The air cylinder of a small glue valve needs a lid. The cylinder body is 29 mm outside; measure from its top face, down as negative.

- The body has an M20 x 1 thread, 6.6 mm deep.
- A self-centring bonded seal lies on the top face: 28 mm outside, 1.5 mm thick.
- The 18 mm piston's top is at −7.5 when the valve is shut. The lid stops it after exactly 2 mm of lift.
- A spring, 12 mm outside, stands on the piston at −24 and must be 18.5 mm long when the valve is shut.
- A push-in fitting with an M5 stud 4 mm long and a 10 mm hexagon brings air in on the axis.

Air reaches 0.6 MPa, which with the spring lifts the lid with up to 270 N. It is opened for seal changes. 300 a year.

Piston stop and spring seat both fall at −5.5 mm: −7.5 + 2, and −24 + 18.5. One flat face can do both. The threaded spigot is therefore 7 mm long, of which the seal takes 1.5 mm.

The lid is turned from 6061 and anodised black. The load is small: 270 N over about 4 mm of engaged M20 thread is near 1 MPa of shear, so steel would only add weight to a moving head.

The head is 29 mm across, flush with the body, and covers the 28 mm seal. A relief 2 mm long under it makes room for the seal's centring skirt.

The M5 port runs straight through, 12 mm in all, so the 4 mm stud cannot bottom. Two holes of 3.1 mm, 20 mm apart and 2.5 mm deep, take a pin spanner outside the fitting's hexagon. They leave half of the 5 mm head beneath them.

The part in CadQuery (millimetres):

```python
"""Valve lid. Its origin is on the axis at the body's lower end, so the body's top face is at z = 100."""

import cadquery as cq

VALVE_D = 29
VALVE_L = 100
LID_THREAD = 20
SPIGOT_L = 7
RELIEF = (1.6, 2)
GASKET_T = 1.5
LID_T = 5
LID_UNDER = VALVE_L + GASKET_T - SPIGOT_L

low = VALVE_L + GASKET_T
top = low + LID_T
under, wide = RELIEF

# (diameter, z) corners; the threaded spigot has a relief, the thread and a chamfer
corners = [
    (0, top),
    (VALVE_D - 1.6, top),
    (VALVE_D, top - 0.8),
    (VALVE_D, low),
    (LID_THREAD - under, low),
    (LID_THREAD - under, low - wide),
    (LID_THREAD, low - wide),
    (LID_THREAD, LID_UNDER + 0.7),
    (LID_THREAD - 1.4, LID_UNDER),
    (0, LID_UNDER),
]

lid = (
    cq.Workplane("XZ")
    .polyline([(d / 2, z) for d, z in corners])
    .close()
    .revolve(360, (0, 0, 0), (0, 1, 0))
)
lid = (
    lid.faces(">Z")
    .workplane(origin=(0, 0, top))
    .hole(5)  # M5 air port
    .pushPoints([(0, -10), (0, 10)])
    .hole(3.1, 2.5)  # for a pin spanner
)

result = lid
```
